A floor robot's curved bumper has five infrared sensor windows, and one cover must close them all, pass infrared and hide what lies behind. Measured from the bumper's vertical axis and the windows' mid-height, the windows are 11 mm high and 18 mm along the arc, centred at 0°, ±36° and ±66°; the cover lies in a recess 18.6 mm high with 4.3 mm corner radii, whose floor has a radius of 160.5 mm and runs 0.3 mm past ±73°, and it may stand at most 0.2 mm proud of the surrounding face at radius 161.5 mm. A rubber band above stands 1.2 mm further out and takes the knocks of walls and tall furniture. Its lower edge runs 52 mm above the floor, though, and the cover spans 27 to 45 mm, so lower things can strike the cover itself, with the robot's 2 kg at 0.27 m/s. Otherwise the cover meets only dust, wiping and light scrapes, and 100,000 are needed a year.

The cover needs one thickness everywhere and a smooth face, so it is cut from 1 mm dark, infrared-passing polycarbonate sheet. A mould for a thin part 410 mm long would add cost and gain nothing in shape. A knock from a low obstacle carries at most ½ × 2 × 0.27² = 0.07 J. Polycarbonate sheet of 1 mm takes several joules without cracking, so such a knock may scratch the strip but won't break it.

The strip is 18 mm high and spans ±73°. That leaves 0.3 mm of play all round in the recess. Above and below each window 3.5 mm of land remains for adhesive, and more than 10 mm past the outermost windows. The 4 mm corners follow those of the recess.

Its inner radius is 160.55 mm, which leaves 0.05 mm for the adhesive and brings the outer face practically flush.

Bent cold, the sheet would be strained by 0.5/161 = 0.3% and would pull at its ends for life. It is therefore formed warm to the curve after cutting, and the adhesive only has to hold it in place.

The model, in FreeCAD:

```python
"""Sensor strip. The bumper's axis is z, 0° lies on +y, and the windows' mid-height is at z = 64."""

import FreeCAD as App
import Part
from FreeCAD import Vector

BUMPER_R = 161.5
STRIP_ANGLE, STRIP_Z, STRIP_H, STRIP_T, STRIP_CORNER = 73, 64, 18, 1.0, 4
GLUE_T = 0.05


def make_band(r0, r1, z, height, corner):
    """A band with round corners that lies round the bumper's face."""
    base = Vector(0, 0, z - height / 2)
    axis = Vector(0, 0, 1)
    sector = Part.makeCylinder(r1, height, base, axis, 2 * STRIP_ANGLE)
    sector.rotate(Vector(0, 0, 0), axis, 90 - STRIP_ANGLE)
    band = sector.cut(Part.makeCylinder(r0, height, base, axis))
    corners = [e for e in band.Edges if len(e.Vertexes) == 2 and abs(e.Length - (r1 - r0)) < 1e-3]
    return band.makeFillet(corner, corners)


strip = make_band(BUMPER_R - STRIP_T + GLUE_T, BUMPER_R + GLUE_T, STRIP_Z, STRIP_H, STRIP_CORNER)

result = strip
Part.show(result)
```
